Two gearmotors drive the lifting towers of a tray store. They stand on this beam, which also joins the towers at the rear.

Datum: the middle of its top face.
- Side tubes, 120 mm high with tops level with the datum, have their inner faces 1,065 mm to the left and right.
- Each motor's bracket stands on two steel seats, 50 mm wide, centred 751 and 901 mm from the datum on its side. They reach from 70 mm in front to 65 mm behind.
- Each motor weighs 40 kg, with its centre of mass about 235 mm behind the datum.
- Reaction torque about the fore-and-aft axis is 600 N m a motor, and 900 N m for a minute.
- Stored trays come to 210 mm in front of the datum.
- Yearly need: six. The welded frame can't be machined.

The beam is bent by the motors' torque and twisted by their overhang, so I choose a closed section: S235 tube, 160 mm wide, 120 mm high, with a 5 mm wall.

The width follows from the seats. They take 135 mm fore and aft, and 160 mm leaves 10 mm in front and 15 mm behind for weld. The front face stays 130 mm clear of the trays. The height matches the side tubes.

At 900 N m the bending stress is 900,000 / 103,000 = 8.7 MPa. The overhang twists the beam with 40 x 9.81 x 0.235 = 92 N m a motor, which gives about 0.5 MPa of shear in the closed tube.

The ends are sawn square at 2,130 mm and fit between the side tubes. Both get closed in welding, so a 6 mm hole in the middle of the top wall lets the air out.

The model, in build123d:

```python
"""Cap rear. The origin is the middle of the tube, 60 mm below the datum; x runs along the beam and z up."""

from build123d import *

WALL = 5
COLUMN_W = 300
COLUMN_X = 915
OUTER_X = COLUMN_X + COLUMN_W / 2
CAP_H = 120
CAP_REAR_W = 160
VENT = 6


def hollow_section(plane, width, height, wall):
    with BuildSketch(plane) as section:
        RectangleRounded(width, height, 2 * wall)
        RectangleRounded(width - 2 * wall, height - 2 * wall, wall, mode=Mode.SUBTRACT)
    return section.sketch


with BuildPart() as beam:
    extrude(hollow_section(Plane.YZ, CAP_REAR_W, CAP_H, WALL), amount=OUTER_X, both=True)
    with Locations((0, 0, CAP_H / 2)):
        Hole(VENT / 2, WALL)  # vent for welding

result = beam.part
```
